At the rear of a quadcopter, a 160 mm video antenna screws onto an SMA socket. Design what holds the socket.

Datum: midway between the tops of the two rear posts; y rearward, z up.

- The posts are hexagons at x = ±11.7 mm, 4.7 mm across flats and 5.4 mm over corners. They reach down 25 mm between two plates and may stop at any angle.
- The upper plate ends 6.3 mm behind the posts' axes.
- The socket has a 6.35 mm barrel standing 10.5 mm above its flange. The flange fits from below, with two M2 threads 12.2 mm apart. The antenna's nut needs 5 mm of the barrel.
- The antenna leans back 30 degrees, so that it comes nearer upright in forward flight.
- Propellers pass on both sides: stay within x = ±20 and y = 40.
- Drag on the antenna is 0.4 N at 100 km/h. In a crash it should give way and spring back.
- 3,000 a year.

The antenna must stand against 0.4 N yet fold in a crash, so the mount is TPU, moulded in one piece.

Two sleeves, 9.4 mm across at the top, press over the full 25 mm of the posts. Their round bores are 5.1 mm at the waist and grip the hexagons' corners at any angle. From each sleeve a web 2.6 mm thick at its top runs back to y = 34, braced by a gusset and a ledge.

Between the webs lies a shelf tilted by 30 degrees, with the socket 29 mm behind the posts, clear of the upper plate. It is 3 mm thick, which leaves 7.5 mm of barrel for the antenna's nut. Soft material would let the shelf twist, so the webs continue to its rear edge and a 2.2 mm rib closes them there.

The outside tapers downward for draft. The three socket holes are tilted against the mould's opening. Each flares both ways from a waist, so the two mould halves form them without slides.

CAD program (build123d, mm):

```python
"""Tail mount. About the middle between the tops of the rear posts. It tapers downward, for draft.

The constants above the functions give y from the aircraft's middle, 83 mm further forward; the code takes this off.
"""

import math
from build123d import *

DOWN = (Align.CENTER, Align.CENTER, Align.MAX)
LEAD_IN = 0.3
DRAFT = 0.6  # degrees, on all mouldings
M2_HOLE = 2.2
PLATE_T = 2
ARM_T = 5
POST_L = 25
ARM_BOLT_L = 14
CLAMP_Z = ARM_BOLT_L - ARM_T - 2 * PLATE_T  # levels count from the ground, on which the aircraft stands with the tips of its arm bolts
ARM_Z = CLAMP_Z + PLATE_T
MAIN_Z = ARM_Z + ARM_T
DECK_Z = MAIN_Z + PLATE_T
TOP_Z = DECK_Z + POST_L
POST_BORE = 5.1  # of the soft sleeves: round, so that it grips the hexagon's corners at whatever angle the post stops
REAR_POST = (11.7, 83)
BODY_W = 36
TAIL_SLEEVE_D = 9.4
TAIL_WALL, TAIL_WINDOW_R = 2.6, 3
LEDGE_X, LEDGE_Y, LEDGE_DROP = (15.8, 16.8), (93, 108.3), 1  # a ledge along each web, which widens by a step
GUSSET = [(7.4, 84.5), (12.2, 92)]  # from each sleeve to its web
SHELF_W, SHELF_Y, SHELF_T, SHELF_TILT = 28.8, (105.5, 117), 3, 30
TAIL_END_H, TAIL_RIB_T = 16, 2.2  # the webs run to the shelf's end, where a rib joins them
SMA_Y = 112.3
SMA_HOLE = 6.5
SMA_SCREWS = 12.2
SMA_Z = TOP_Z - (SMA_Y - SHELF_Y[0]) * math.tan(math.radians(SHELF_TILT))


def post_room():
    """The bore of a sleeve, about its middle: it grips the post most at its waist and opens to each end."""
    straight = POST_L / 2 - 2 * LEAD_IN
    mouth = POST_BORE / 2 + math.tan(math.radians(DRAFT)) * straight
    with BuildPart(mode=Mode.PRIVATE) as room:
        with BuildSketch(Plane.XZ):
            Polygon((0, 0), (POST_BORE / 2, 0), (mouth, straight), (mouth + LEAD_IN, POST_L / 2), (0, POST_L / 2), align=None)
        revolve(axis=Axis.Z)
        mirror(about=Plane.XY)
    return room.part


SHELF = Plane((0, SMA_Y - REAR_POST[1], SMA_Z - TOP_Z), (1, 0, 0), Vector(0, 0, 1).rotate(Axis.X, -SHELF_TILT))  # in the tail mount
SHELF_HOLES = [(0, SMA_HOLE), (SMA_SCREWS / 2, M2_HOLE), (-SMA_SCREWS / 2, M2_HOLE)]  # SMA two-hole flange: x, diameter

slope, fall = math.tan(math.radians(DRAFT)), math.tan(math.radians(SHELF_TILT))
x, y = REAR_POST
front, rear, outer, inner = SHELF_Y[0] - y, SHELF_Y[1] - y, SHELF_W / 2, SHELF_W / 2 - TAIL_WALL
step, end = LEDGE_Y[0] - y, LEDGE_Y[1] - y
thick, drop = SHELF_T / math.cos(math.radians(SHELF_TILT)), (rear - front) * fall
foot = rear - slope * (TAIL_END_H - drop)
with BuildPart() as shelf:
    with BuildSketch(Plane.YZ):  # with the rib under its rear edge
        rib = rear - TAIL_RIB_T
        Polygon((front - TAIL_WINDOW_R, 0), (front - TAIL_WINDOW_R, -thick), (front, -thick), (rib, (front - rib) * fall - thick), (rib + rear - foot, -TAIL_END_H), (rear, -TAIL_END_H), (rear, 0), align=None)
    extrude(amount=inner + TAIL_WALL / 2, both=True)
    for z in (0, -POST_L):  # the window, whose round corners run out into the webs
        with BuildSketch(Plane.XY.offset(z)):
            RectangleRounded(2 * (inner + 0.1 - slope * z), 2 * (front - 0.2 - slope * z), TAIL_WINDOW_R)
    loft(ruled=True, mode=Mode.SUBTRACT)
with BuildPart() as mount:
    with BuildSketch(Plane.XZ):  # web
        Polygon((inner, 0), (inner + slope * POST_L, -POST_L), (outer - slope * POST_L, -POST_L), (outer, 0), align=None)
    extrude(amount=-rear)
    with Locations((x, 0, 0)):
        Cone(TAIL_SLEEVE_D / 2 - slope * POST_L, TAIL_SLEEVE_D / 2, POST_L, align=DOWN)
    with BuildSketch(Plane.XY.offset(-LEDGE_DROP)):  # ledge
        Polygon((x, 0), (LEDGE_X[0], 0), (LEDGE_X[0], step), (LEDGE_X[1], step), (LEDGE_X[1], end), (outer - 1, end), (outer - 1, x), align=None)
    extrude(amount=-TAIL_WALL, taper=DRAFT)
    with BuildSketch():  # gusset
        Polygon((outer - 1, 0), *[(a, b - y) for a, b in reversed(GUSSET)], align=None)
    extrude(amount=-TAIL_WALL, taper=DRAFT)
    with Locations((x, 0, -POST_L / 2)):
        add(post_room(), mode=Mode.SUBTRACT)
    mirror(about=Plane.YZ)
    add(shelf.part)
    with BuildSketch(Plane.YZ):  # its outline from the side
        Polygon((-x, 0), (-x, -POST_L), (TAIL_SLEEVE_D / 2, -POST_L), (front, -TAIL_END_H), (foot, -TAIL_END_H), (rear, -drop), (front, 0), align=None)
    extrude(amount=BODY_W, both=True, mode=Mode.INTERSECT)
    for hole_x, d in SHELF_HOLES:  # each flares from its waist, forward above and backward below, so that the two mould halves core it
        flare = SHELF_T / 2 * (fall + 2 * slope)
        for depth, shift in ((0, -flare), (SHELF_T / 2, 0), (SHELF_T, flare)):
            with BuildSketch(SHELF.offset(-depth)):
                with Locations((hole_x, shift / 2)):
                    SlotCenterToCenter(0.1 + abs(shift), d, rotation=90)
        loft(ruled=True, mode=Mode.SUBTRACT)

result = mount.part
```
